At the end of a drone's arm, a cable leaves the tube and enters the motor's electronics room. This part keeps spray out of both. Datum: the tube's axis.
- Tube: 30 mm outside, 28 mm bore, cut square. Its end stands 1.2 mm from the flat face of the motor mount. That face reaches only 3 mm above the axis; higher up, the tube's mouth faces the open air.
- Mount: a 12 mm hole, 6.5 mm below the axis, through a wall at least 5.5 mm thick.
- Cable: two AWG12 silicone wires side by side, about 9 mm across, with a thin signal pair.
- The part is slid along the cable and pushed into the tube first; the mount is then pushed on.
- Wet with crop spray every working day; the arm vibrates.
- Quantity: 1,800 a year.

Four places need sealing. One piece of EPDM does three; the fourth, the cable's way through it, needs sealant as well. A 1.5 mm flange, as wide as the tube, fills the 1.2 mm gap and is squeezed by a fifth. Behind it a plug 28.4 mm in diameter and 3 mm long holds in the 28 mm bore, with a chamfer to start it. More than 3 mm above the axis no face presses on the flange, and the plug alone seals the tube. In front, a nose set 6.5 mm off the axis enters the mount's hole. It tapers from 12.8 to 12.5 mm, so it is tight in 12 mm, and its last millimetre narrows to 11 mm to find the hole.

The cable's way is 8.6 mm, so the rubber stretches over the wires. Openings remain beside them: of the way's 58 mm² the two 4.5 mm wires fill 32, and the squeeze in the mount's hole closes only about 13 more. Left open, they would let water in the tube run through into the electronics room. So once the plug is in the tube, they are filled from the nose's end with neutral-cure silicone, about 0.2 ml over the way's 8 mm. The mount is pushed on while the silicone is wet; once set, it would leave the nose no room to be squeezed. To change the cable, the silicone has to be cut out and the way filled afresh. How well this and the plug keep spray out is still to be tested.

The stepped, off-centre shape rules out die-cutting. It is compression-moulded, parted at the flange, with a pin for the cable's way.

The model, in OpenSCAD:

```openscad
// End bung.
//
// Its flange shuts the tube's mouth, and its nose seals the loom into the motor mount.
// z runs along the tube's axis toward the motor, from the mount's flat face; +x points down.

$fn = 96;

tube_d = 30;
tube_wall = 1;
loom_z = -6.5;
loom_hole = 12;
loom_d = 8.6;
bung_t = 3;
bung_d = tube_d - 2 * tube_wall + 0.4;
bung_flange = 1.5;
bung_nose = 3.5;
low = -bung_flange - bung_t;
eps = 0.01;

// Revolves (diameter, station) points about the z axis.
module turned(profile) {
    rotate_extrude()
        polygon([for (p = profile) [p[0] / 2, p[1]]]);
}

module end_bung() {
    difference() {
        union() {
            turned([
                [0, low],
                [bung_d - 1.4, low],
                [bung_d, low + 0.7],
                [bung_d, -bung_flange],
                [tube_d, -bung_flange],
                [tube_d, 0],
                [0, 0]
            ]);
            translate([-loom_z, 0, 0])
                turned([
                    [0, -bung_flange / 2],
                    [loom_hole + 0.8, -bung_flange / 2],
                    [loom_hole + 0.8, 0],
                    [loom_hole + 0.5, bung_nose - 1],
                    [loom_hole - 1, bung_nose],
                    [0, bung_nose]
                ]);
        }
        // filled round the wires with silicone at fitting
        translate([-loom_z, 0, low - eps])
            cylinder(d = loom_d, h = bung_nose - low + 2 * eps);
    }
}

end_bung();
```
